A toothed belt, 25 mm wide with 5 mm HTD teeth, turns a robot's tool shaft through this pulley, which must run at half the speed of an 18-tooth driving pulley and pass on 12 N·m at peak. The driving pulley has two flanges, 26.6 mm apart, which guide the belt. This pulley sits on the upper end of a rotary spline nut: 36 mm across, with six M4 threads 8 mm deep on a 26 mm circle and a 16 mm shaft sliding through. Taking the nut's end face as zero, the belt's middle runs at +10.5 mm, fixed screw heads come up to -6 mm between radii 24.5 and 31.5 mm, and other screw heads turn above +27.5 mm. Make 1,000 a year.

Half speed from 18 teeth means 36 teeth, a pitch diameter of 57.3 mm. At 12 N·m the belt then pulls 419 N. I cut the blank from 6061 toothed bar and turn the rest, so no gear cutting is needed for 1,000 pieces.

The belt's middle lies close to the nut's end, so the teeth have to reach back over the nut. They run from -3 to +24 mm, which gives the 25 mm belt 1 mm to spare on each side and keeps at least 3 mm from the screw heads at either end. The driving pulley's flanges let the belt stray only 0.8 mm either way, so this pulley needs none.

A 41 mm skirt reaches 1 mm further back, inside the ring of fixed heads. Its 36 mm bore fits over the nut and centres the pulley.

A 35 mm well leaves a 6 mm web on the nut's face. Six M4 screws go through the web, and their heads lie inside the well, out of the way of the parts above. An 18 mm hole clears the sliding shaft by 1 mm a side.

The model, in CadQuery:

```python
"""Roll pulley. Its teeth reach face beyond the nut's end, and apron back over it."""

import math
import cadquery as cq

CLEAR = {3: 3.4, 4: 4.5, 5: 5.5, 6: 6.6, 8: 9}
LEAD = 0.5  # lead-in chamfer
NUT = dict(end=36, end_circle=26)
HTD_5M = dict(pitch=5, land=0.57, depth=2.16, root=1.52, flank=6, tip=0.48)
SKIRT_D = 41
SKIRT_H = 4
PULLEY_WELL = 35
PULLEY_BORE = 18
ROLL = dict(form=HTD_5M, large=36, face=24, apron=3, web=6)


def sin(angle):
    return math.sin(math.radians(angle))


def cos(angle):
    return math.cos(math.radians(angle))


def polar(radius, angle, centre=(0, 0)):
    return centre[0] + radius * cos(angle), centre[1] + radius * sin(angle)


def pitch_radius(form, teeth):
    return teeth * form["pitch"] / math.tau


def seat(diameter, depth):
    """A bore with a lead-in, from z = 0 down."""
    r = diameter / 2
    return (
        cq.Workplane("XZ")
        .polyline([(0, 0), (r + LEAD, 0), (r, -LEAD), (r, -depth), (0, -depth)])
        .close()
        .revolve(360, (0, 0), (0, 1))
    )


def toothed_disc(form, teeth, height):
    """HTD grooves: a round root, flared flanks and rounded tips."""
    depth, root, flank = form["depth"], form["root"], form["flank"]
    tips = pitch_radius(form, teeth) - form["land"]
    centre = (tips - depth + root, 0)
    feet = [polar(root, side * (90 + flank), centre) for side in (1, -1)]
    groove = (
        cq.Workplane("XY")
        .moveTo(*feet[0])
        .threePointArc((tips - depth, 0), feet[1])
        .lineTo(*polar(depth, -flank, feet[1]))
        .lineTo(*polar(depth, flank, feet[0]))
        .close()
        .extrude(height)
        .val()
    )
    grooves = cq.Workplane("XY").polarArray(0, 0, 360, teeth).eachpoint(lambda loc: groove.moved(loc))
    return (
        cq.Workplane("XY")
        .circle(tips)
        .extrude(height)
        .cut(grooves)
        .edges("|Z")
        .filter(lambda e: math.hypot(e.Center().x, e.Center().y) > tips - 0.01)
        .fillet(form["tip"])
    )


drive = ROLL
face, apron, web = drive["face"], drive["apron"], drive["web"]

skirt = cq.Workplane("XY").circle(SKIRT_D / 2).extrude(-SKIRT_H)
nut_seat = seat(NUT["end"], SKIRT_H).rotate((0, 0, 0), (1, 0, 0), 180).translate((0, 0, -SKIRT_H))
well = seat(PULLEY_WELL, face - web).translate((0, 0, face))
bore = cq.Workplane("XY", origin=(0, 0, -SKIRT_H)).circle(PULLEY_BORE / 2).extrude(SKIRT_H + face)
screws = cq.Workplane("XY").polarArray(NUT["end_circle"] / 2, 0, 360, 6).circle(CLEAR[4] / 2).extrude(web)

result = (
    toothed_disc(drive["form"], drive["large"], apron + face)
    .translate((0, 0, -apron))
    .union(skirt)
    .cut(nut_seat)
    .cut(well)
    .cut(bore)
    .cut(screws)
)
```
